Facing the body, this half of a toy's hollow arm also carries the arm on its shoulder. Measure from the shoulder axis at the seam, x back, y up, depth toward the body: a fixed bush lies from 8.5 to 16.5 mm, its bore 8.9 mm narrowing to 8.75 mm. At 16.7 mm a drive lever's hub, bored 4.9 mm, has four notches for 0.5 mm ridges with 20° flanks, one 54° above straight back. The lever is 1.8 mm thick there, and a 5.9 mm spring behind it must be held at 22 N by a flanged 2.3 mm screw. The outer half brings a 4.7 mm plug on the axis that ends 5.7 mm beyond the seam, a 2.4 mm peg, 3.5 mm long, at (-11.9, -15.2), and screw bosses at (-47.3, -12) and (-6.4, 3.8). A claw's 6.4 x 4.6 mm stem leaves at x = -56, y = -11. Yearly need: 200,000.

The arm has to turn in the bush, follow the lever and click over when forced, so I mould the axle into this half instead of adding a piece. ABS is tough enough and matches the rest of the arm.

- The stub tapers from 8.7 to about 8.5 mm along the bush and ends at 16.7 mm, against the lever.
- Four ridges on its end face sit in the lever's notches; under overload they push the lever back against the spring.
- A 4.7 mm spigot runs on through lever and spring to 24.4 mm, where the flanged screw holds the spring.
- The other way, the stub crosses the seam by 8.2 mm and takes the outer half's plug, so both halves hang on the axle. A 4.8 mm bore keeps its wall between 1.6 and 2.1 mm.

Two recessed wells take the screws, and a socket at the elbow takes the peg. Walls are 1.2 mm, and the injection mould parts at the seam.

CAD program (CadQuery, mm):

```python
"""Right inner arm."""

import math
import cadquery as cq

WALL = 1.2
GAP = 0.2                   # running clearance of mouldings
DRAFT, SLIGHT = 0.7, 0.55       # on walls; on cores and ribs
PILOT = 1.85
CLEAR = 2.6
WELL = 5.2
LEAD_IN = 0.3
SHOULDER = (2.5, 99)
BUSH_Y = 35
STUB = 8.6
RELIEF = 0.3
ARM_Y, ARM_REST = 51.5, 8       # seam from the body's middle; the forearm's rise in mid-swing
FOREARM = [(-57, 10.3, 10.2), (-53, 11.2, 11.1), (-49.5, 10.9, 10.8), (-41, 12.2, 11.7), (-31, 12.8, 12), (-23, 11.4, 11), (-18.5, 9.3, 9), (-15, 6.5, 6.5)]      # x, half height, half width
FOREARM_Y, FOREARM_FULL, CUFF_X, ELBOW_X = -11, 0.74, -56, -16
DISC = [(13, 0), (12.8, 5), (11.2, 5.3), (10.8, 8, 0.6), (0, 8.1)]
LUGS, LUG_H = [(8, -1.5), (16.1, 2.2), (12.2, 11.2), (10, 11), (7.6, 12.8), (6.6, 14.6), (-4.5, 14.9), (-12.6, 8.3), (-13.4, -1)], 4.2
LUG_STEP, LUG_NOTCH = (2.5, 0.6), (54, 4)       # height and depth of the step round the lugs; direction and width of the notch between them
UPPER_ARM, UPPER_ARM_H = [(-11, -2), (-20, -6), (-20, -18), (-9, -20), (-1, -16.5, 8), (6, -9)], 3.9
ELBOW, ELBOW_R, ELBOW_H = (-11.9, -15.2), 6.2, 6.4
ARM_BAND = [(-52, -26), (-52, -20.6), (-46.4, -12), (-44.7, -6.3), (-33.8, -4.5), (-20.5, -4.5), (-20.5, -12.2), (-32, -12.9), (-43.6, -15.2), (-46.5, -21), (-46.5, -26)]
ARM_PANEL = [(-44.2, -10), (-43.4, -7.5), (-33.6, -5.8), (-22, -5.8), (-22, -10.2), (-33, -10.7), (-43, -12.2)]      # sunk in the band
ARM_SCREW = (-47.3, -12)
ARM_PEG, SOCKET = 2.4, 4.6
DISC_SCREW, STUB_BORE, STUB_TUBE = (-6.4, 3.8), 4.8, 8.2      # a second screw, in front of the shoulder's axis; the stub runs on to the outer half
SPIGOT = 4.7
LEVER_FLOOR = 1.8
ARM_DOGS = 4
CLAW_NECK = (6.4, 4.6)
MODULE = 0.5
SPREAD = 0.1
BIG = 36
THIRD = 14
CROWN_Z = 81.6              # height in the toy from which the drive's axles are reckoned; they give the lever's direction, LEVER_LINE
ARM_LINE = 24.5
SHOULDER_SPRING = (0.8, 6.4, 5.9, 9.1)
DOG = 0.5
DOG_TOP = 0.4
ARM_RAMP = 20
SPIGOT_END = BUSH_Y - GAP - LEVER_FLOOR - SHOULDER_SPRING[2]


def polar(radius, angle, centre=(0, 0)):
    return centre[0] + radius * math.cos(math.radians(angle)), centre[1] + radius * math.sin(math.radians(angle))


def bearing(a, b):
    return math.degrees(math.atan2(b[1] - a[1], b[0] - a[0]))


def tan(angle):
    return math.tan(math.radians(angle))


def oblong(centre, length, width, angle=0):
    return [polar(v * width / 2, angle + 90, polar(u * length / 2, angle, centre)) for u, v in ((-1, -1), (1, -1), (1, 1), (-1, 1))]


def inset(points, by):
    """The outline moved inward; a point's third figure is its corner radius."""
    spots, moved = [cq.Vector(*p[:2]) for p in points], []
    sense = math.copysign(1, sum(spots[k - 1].cross(p).z for k, p in enumerate(spots)))
    for k, p in enumerate(spots):
        a, b = (p - spots[k - 1]).normalized(), (spots[(k + 1) % len(spots)] - p).normalized()
        q = p + cq.Vector(0, 0, sense).cross(a + b) * (by / (1 + a.dot(b)))
        radius = points[k][2] if len(points[k]) > 2 else 0
        moved.append((q.x, q.y, radius and max(radius - by * math.copysign(1, sense * a.cross(b).z), 0.15)))
    return moved


def outline(points, plane="XY", offset=0.0):
    """Lines through the points, with an arc where a point has a radius."""
    spots, corners = [cq.Vector(*p[:2]) for p in points], []
    for k, p in enumerate(spots):
        a, b = (spots[k - 1] - p).normalized(), (spots[(k + 1) % len(spots)] - p).normalized()
        radius, half = points[k][2] if len(points[k]) > 2 else 0, a.getAngle(b) / 2
        corners.append([p + a * (radius / math.tan(half)), p + (a + b).normalized() * (radius / math.sin(half) - radius), p + b * (radius / math.tan(half))] if radius else [p])
    path = cq.Workplane(plane).workplane(offset=offset).moveTo(corners[-1][-1].x, corners[-1][-1].y)
    for corner in corners:
        path = path.lineTo(corner[0].x, corner[0].y)
        if len(corner) > 1:
            path = path.threePointArc((corner[1].x, corner[1].y), (corner[2].x, corner[2].y))
    return path.close()


def prism(points, start, end, plane="XY", draft=0.0):
    """The outline extruded from start to end along the plane's normal, narrowing by the draft."""
    base = outline(points, plane, start)
    if not draft:
        return base.extrude(end - start)
    top = outline(inset(points, abs(end - start) * tan(draft)), plane, end)
    return cq.Workplane(obj=cq.Solid.makeLoft([base.val(), top.val()], True))


def turned(profile, at=(0, 0)):
    """A profile of radius and height, revolved about the vertical through a point."""
    return outline(profile, "XZ").revolve(360, (0, 0, 0), (0, 1, 0)).translate((*at, 0))


def post(at, d, start, end, draft=0.0, tip=0.0):
    """A round post or hole, d across at its start, narrowing by the draft, with a chamfer at its end."""
    r, way = d / 2 - abs(end - start) * tan(draft), math.copysign(tip, end - start)
    return turned([(0, start), (d / 2, start), *([(r, end - way), (r - tip, end)] if tip else [(r, end)]), (0, end)], at)


def bore(at, d, mouth, end, draft=0.0):
    """A hole with a lead-in at its mouth, narrowing by the draft."""
    way = math.copysign(LEAD_IN, end - mouth)
    return turned([(0, mouth), (d / 2 + LEAD_IN, mouth), (d / 2, mouth + way), (d / 2 - abs(end - mouth) * tan(draft), end), (0, end)], at)


def pilot(at, mouth, end):
    """The cored hole for a tapping screw."""
    return bore(at, PILOT + 0.06, mouth, end, SLIGHT)


def dogs(z, count, ramp, inner, outer, angle):
    """The radial ridges of a slip clutch on the plane z, the first at the angle."""
    top = DOG_TOP / 2
    foot = top + (DOG + 0.1) / tan(ramp)
    ridge = prism([(-foot, z - 0.1), (foot, z - 0.1), (top, z + DOG), (-top, z + DOG)], inner, outer, "YZ")
    ridges = cq.Workplane()
    for k in range(count):
        ridges.add(ridge.rotate((0, 0, 0), (0, 0, 1), angle + 360 * k / count))
    return ridges


def resampled(rows, count, columns):
    """Rows at even steps, on curves that pass through the given ones and never overshoot them."""
    steps = [math.hypot(b[0] - a[0], max(abs(b[i] - a[i]) for i in columns)) for a, b in zip(rows, rows[1:])]
    rates = [[(v - u) / h for u, v in zip(a, b)] for a, b, h in zip(rows, rows[1:], steps)]
    slopes = [rates[0], *([2 * p * q / (p + q) if p * q > 0 else 0 for p, q in zip(a, b)] for a, b in zip(rates, rates[1:])), rates[-1]]
    out = []
    for i in range(count):
        s, k = i * sum(steps) / (count - 1), 0
        while k < len(steps) - 1 and s > steps[k]:
            s, k = s - steps[k], k + 1
        t, h = s / steps[k], steps[k]
        out.append([(1 + 2 * t) * (1 - t) ** 2 * a + t * (1 - t) ** 2 * h * p + t * t * (3 - 2 * t) * b + t * t * (t - 1) * h * q
                    for a, b, p, q in zip(rows[k], rows[k + 1], slopes[k], slopes[k + 1])])
    return out


def slope(rows, k, column):
    a, b = rows[max(k - 1, 0)], rows[min(k + 1, len(rows) - 1)]
    return (b[column] - a[column]) / (b[0] - a[0])


def quarter(centre, a, b, full):
    """A quarter of a rounded section from centre + a to centre + b: 0.55 is an ellipse, 0.9 nearly square."""
    return cq.Edge.makeBezier([centre + a, centre + a + b * full, centre + b + a * full, centre + b])


def forearm(depth=0.0):
    """Half a forearm, from its seam up."""
    rows, sections = resampled(FOREARM, 14, (1,)), []
    for k, (x, high, wide) in enumerate(rows):
        inward = depth * math.hypot(1, slope(rows, k, 1))
        centre, up, out = cq.Vector(x, FOREARM_Y, 0), cq.Vector(0, high - inward, 0), cq.Vector(0, 0, wide - inward)
        sections.append(cq.Wire.assembleEdges([
            quarter(centre, up, out, FOREARM_FULL),
            quarter(centre, out, up * -1, FOREARM_FULL),
            cq.Edge.makeLine(centre - up, centre + up),
        ]))
    ends = [(CUFF_X + depth, -30), (ELBOW_X - depth, -30), (ELBOW_X - depth, 8), (CUFF_X + depth, 8)]
    return cq.Workplane(obj=cq.Solid.makeLoft(sections)).intersect(prism(ends, -1, 14, draft=1))


def centres(a, b):
    return MODULE * (a + b) / 2 + SPREAD


THIRD_AT = (0, CROWN_Z + MODULE * THIRD / 2)
ARM_AT = polar(centres(THIRD, BIG), ARM_LINE, THIRD_AT)
LEVER_LINE = bearing(SHOULDER, ARM_AT)


def shoulder_disc(depth=0.0):
    """The disc round the shoulder, that far under its surface."""
    return turned([(0, 0), *([(r and r - depth, z and z - depth) for r, z, *_ in DISC] if depth else DISC)])


def arm_body(depth):
    """Half an arm, that far under its surface."""
    strut = oblong(polar(13, bearing((0, 0), ELBOW)), 12, 5.6, bearing((0, 0), ELBOW))
    lugs = prism(inset(LUGS, depth), 0, LUG_STEP[0] - depth, draft=3).add(
        prism(inset(LUGS, depth + LUG_STEP[1]), 0, LUG_H - depth, draft=3))
    return (
        shoulder_disc(depth)
        .union(lugs)
        .union(prism(inset(UPPER_ARM, depth), 0, UPPER_ARM_H - depth, draft=3))
        .union(prism(inset(strut, depth), 0, ELBOW_H - 0.5 - depth, draft=3))
        .union(post(ELBOW, 2 * (ELBOW_R - depth), 0, ELBOW_H - depth, draft=2, tip=0.5))
        .union(forearm(depth))
    )


def wrist_notch():
    return (
        cq.Workplane(origin=(CUFF_X, FOREARM_Y, -1))
        .rect(5, CLAW_NECK[0] + GAP)
        .extrude(1 + (CLAW_NECK[1] + GAP) / 2)
    )


def arm_half():
    """The inner half of an arm, from its seam up."""
    stub_end, spigot_end = ARM_Y - BUSH_Y + GAP, ARM_Y - SPIGOT_END
    band = prism(ARM_BAND, 0, 14).cut(prism(ARM_PANEL, 0, 14))
    lug_notch = prism(oblong(polar(15, LUG_NOTCH[0]), 6, LUG_NOTCH[1], LUG_NOTCH[0]), LUG_H - RELIEF, LUG_H + 1)
    half = (
        arm_body(0)
        .union(forearm(-RELIEF).intersect(band))
        .cut(lug_notch.cut(shoulder_disc()))
        .cut(post(ELBOW, 7.6, ELBOW_H + 1, ELBOW_H - RELIEF, draft=20))
        .cut(arm_body(WALL))
        .cut(wrist_notch())
    )

    # walls of the screw wells
    arm_boss = post(ARM_SCREW, WELL + 2, 0, 14, draft=-DRAFT).intersect(forearm(WALL / 2))
    disc_boss = post(DISC_SCREW, WELL + 3.2, 0, 14, draft=-DRAFT).intersect(shoulder_disc(WALL / 2))
    half = half.union(arm_boss.add(disc_boss))

    # socket, and the stub with its dogs and spigot
    stub = (
        post((0, 0), STUB - GAP, 7.2, -STUB_TUBE, draft=DRAFT)
        .add(post((0, 0), STUB + 0.1, 7, stub_end, draft=DRAFT))
        .add(post((0, 0), SPIGOT, stub_end, spigot_end, draft=SLIGHT))
    )
    half = (
        half.union(post(ELBOW, SOCKET, 0, ELBOW_H - 1, draft=-DRAFT))
        .union(stub)
        .union(dogs(stub_end, ARM_DOGS, ARM_RAMP, SPIGOT / 2 - 0.6, STUB / 2 - 0.5, LEVER_LINE + ARM_REST))
    )

    for at in (ARM_SCREW, DISC_SCREW):
        half = half.cut(post(at, WELL - 0.4, WALL, 14, draft=-DRAFT)).cut(post(at, CLEAR, -1, 3))
    return (
        half.cut(bore(ELBOW, ARM_PEG + GAP / 2, 0, 4.4))
        .cut(bore((0, 0), STUB_BORE, -STUB_TUBE, stub_end - 2, draft=SLIGHT))
        .cut(pilot((0, 0), spigot_end, 10))
    )


result = arm_half()
```
